Two of these drive the rubber tracks of a mower, each passing up to 66 N m from a gearmotor's 20 mm shaft with a 6 × 6 × 25 key. The track has a 60 mm pitch, with its cords 14 mm outside its inner face; pockets 32 mm long, 15 mm wide and 14 mm deep lie on its centre plane, between rows of guide horns that leave 22 mm. From that plane the shaft's shoulder is 24 mm inboard and its 20 mm seat ends 8 mm outboard, followed by an M12 thread with a 37 mm washer; the drive should turn the track about 660 mm per revolution, among mud and grit, and 2,000 sprockets are needed a year.

Eleven teeth at 60 mm give the 660 mm per turn. That puts the cords at a 105 mm radius and the rim at 91 mm. The rim is 20 mm wide, 1 mm clear of the horns on each side. The teeth stand 12 mm high and 13 mm thick, so they bottom neither in the pocket's depth nor its width.

The pull is 66 / 0.105 = 630 N. Even on one tooth that bends the root to under 10 MPa, so the teeth can stay as cast. Sand-cast iron with 2 degrees of draft suits this, with four windows to lighten the web.

Only the hub is machined: faced, turned at its inner end, bored and broached. It is 34 mm long and stands 2 mm past the shaft's seat, so the nut clamps it. The key presses with 6,600 N on 19 × 2.5 mm, about 140 MPa, which iron bears in compression.

The model, in FreeCAD:

```python
"""Sprocket."""

import math
import FreeCAD as App
import Part
from FreeCAD import Vector

TREAD_H = 16
CARCASS_T = 16
CORD_IN = 14
TREAD_PHASE = 8
WHEEL_R = 82
AXLE_Z = TREAD_H + CARCASS_T + WHEEL_R
WHEEL_X = (-312, 0, 287)  # idler, middle, rear
SPROCKET_AT, SPROCKET_R, SPROCKET_W, SPROCKET_RIM, SPROCKET_WEB = (147, 319), 91, 20, 10, 12
TEETH, TOOTH_H, TOOTH_FOOT, TOOTH_TIP, TOOTH_W = 11, 12, 26, 14, 13
SPROCKET_WINDOW, SPROCKET_WINDOWS = ((30, 0), (66, -42), (76, 0), (66, 42)), 4
SPROCKET_HUB_D, SPROCKET_HUB_Z, SPROCKET_GRIP = 46, (-24, 10), (42, 13)  # the hub's inner end is turned, to hold it by
DRAFT = 2  # degrees on the castings
DRIVE_SHAFT_D, DRIVE_KEY = 20, (6, 6, 25, 3.5, 2.8)  # DIN 6885: width, height, length, depth in shaft and hub

ORIGIN, X_AXIS, Z_AXIS = Vector(0, 0, 0), Vector(1, 0, 0), Vector(0, 0, 1)


def outline(points, radii=0, z=0, grow=0):
    """A polygon with rounded corners: one radius for all, or one for each. A convex one can grow by an offset of its sides."""
    radii = radii if isinstance(radii, (tuple, list)) else [radii] * len(points)
    corners = []
    for k, radius in enumerate(radii):
        point = Vector(*points[k], z)
        back = (Vector(*points[k - 1], z) - point).normalize()
        ahead = (Vector(*points[(k + 1) % len(points)], z) - point).normalize()
        inward = (back + ahead).normalize()
        half = back.getAngle(ahead) / 2
        point = point - inward * (grow / math.sin(half))
        if radius:
            radius += grow
            reach = radius / math.tan(half)
            middle = point + inward * (radius / math.sin(half) - radius)
            corners.append((point + back * reach, middle, point + ahead * reach))
        else:
            corners.append((point,))
    edges = []
    for corner, following in zip(corners, corners[1:] + corners[:1]):
        if len(corner) == 3:
            edges.append(Part.Arc(*corner).toShape())
        edges.append(Part.LineSegment(corner[-1], following[0]).toShape())
    return Part.Wire(edges)


def round_piece(points, radii=0):
    """A round piece from the radius and height of its half section, revolved about z."""
    section = Part.Face(outline(points, radii).rotated(ORIGIN, X_AXIS, 90))
    return section.revolve(ORIGIN, Z_AXIS, 360)


def drafted(points, radii, height, taper):
    """An outline extruded by height both ways from z = 0, narrowing by taper degrees."""
    grow = -height * math.tan(math.radians(taper))
    sections = [outline(points, radii, -height, grow), outline(points, radii), outline(points, radii, height, grow)]
    return Part.makeLoft(sections, True, True)


def track_path():
    """The line of the track's cords, forward over the sprocket: (centre, radius, angle on, angle off, straight that follows) for each wheel it wraps."""
    wheels = [(SPROCKET_AT, SPROCKET_R + CORD_IN), ((WHEEL_X[0], AXLE_Z), WHEEL_R + CORD_IN), ((WHEEL_X[2], AXLE_Z), WHEEL_R + CORD_IN)]
    runs = []
    for (a, ra), (b, rb) in zip(wheels, wheels[1:] + wheels[:1]):
        span = math.dist(a, b)
        runs.append((math.degrees(math.atan2(b[1] - a[1], b[0] - a[0]) - math.acos((ra - rb) / span)) % 360, math.sqrt(span ** 2 - (ra - rb) ** 2)))
    return [(centre, radius, runs[k - 1][0], runs[k - 1][0] + (runs[k][0] - runs[k - 1][0]) % 360, runs[k][1]) for k, (centre, radius) in enumerate(wheels)]


TRACK_PATH = track_path()
SPROCKET_TURN = TRACK_PATH[0][2] + math.degrees(TREAD_PHASE / TRACK_PATH[0][1])


def sprocket_casting(stock=0):
    """The sprocket before it is turned; stock stands on both ends of the hub."""
    lean, inside = math.tan(math.radians(DRAFT)), SPROCKET_R - SPROCKET_RIM
    (low, high), web, rim, hub = SPROCKET_HUB_Z, SPROCKET_WEB / 2, SPROCKET_W / 2, SPROCKET_HUB_D / 2
    upper = [(SPROCKET_R - lean * rim, rim), (inside, rim), (inside - 1, web), (hub + 1, web)]
    points = [(SPROCKET_R, 0), *upper, (hub + 0.5 - lean * stock, high + stock), (0, high + stock), (0, low - stock), (hub - lean * stock, low - stock), *[(r, -z) for r, z in upper[::-1]]]
    tooth = [(SPROCKET_R - 4, -TOOTH_FOOT / 2), (SPROCKET_R + TOOTH_H, -TOOTH_TIP / 2), (SPROCKET_R + TOOTH_H, TOOTH_TIP / 2), (SPROCKET_R - 4, TOOTH_FOOT / 2)]
    casting = round_piece(points, (0, 1.5, 1, 3, 3, 0, 0, 0, 0, 3, 3, 1, 1.5))
    tooth = drafted(tooth, (0, 3, 3, 0), TOOTH_W / 2, DRAFT)
    teeth = [tooth.rotated(ORIGIN, Z_AXIS, k * 360 / TEETH) for k in range(TEETH)]
    casting = casting.multiFuse(teeth).removeSplitter()
    window = drafted(SPROCKET_WINDOW, (14, 7, 80, 7), web + 1, -DRAFT)
    for k in range(SPROCKET_WINDOWS):
        casting = casting.cut(window.rotated(ORIGIN, Z_AXIS, k * 360 / SPROCKET_WINDOWS - SPROCKET_TURN))
    return casting


def keyed_bore(diameter, key, low, high):
    """A bore with lead-in chamfers and a keyway on +x."""
    r = diameter / 2
    bore = round_piece([(0, low), (r + 0.5, low), (r, low + 0.5), (r, high - 0.5), (r + 0.5, high), (0, high)])
    keyway = Part.makeBox(r + key[4], key[0], high - low, Vector(0, -key[0] / 2, low))
    return bore.fuse(keyway).removeSplitter()


grip, low, shoulder = SPROCKET_GRIP[0] / 2, SPROCKET_HUB_Z[0], SPROCKET_HUB_Z[0] + SPROCKET_GRIP[1]
sprocket = sprocket_casting()
sprocket = sprocket.cut(round_piece([(SPROCKET_HUB_D, low), (SPROCKET_HUB_D, shoulder), (grip, shoulder), (grip, low + 0.5), (grip - 0.5, low)]))
sprocket = sprocket.cut(keyed_bore(DRIVE_SHAFT_D, DRIVE_KEY, *SPROCKET_HUB_Z))

result = sprocket.removeSplitter()
Part.show(result)
```
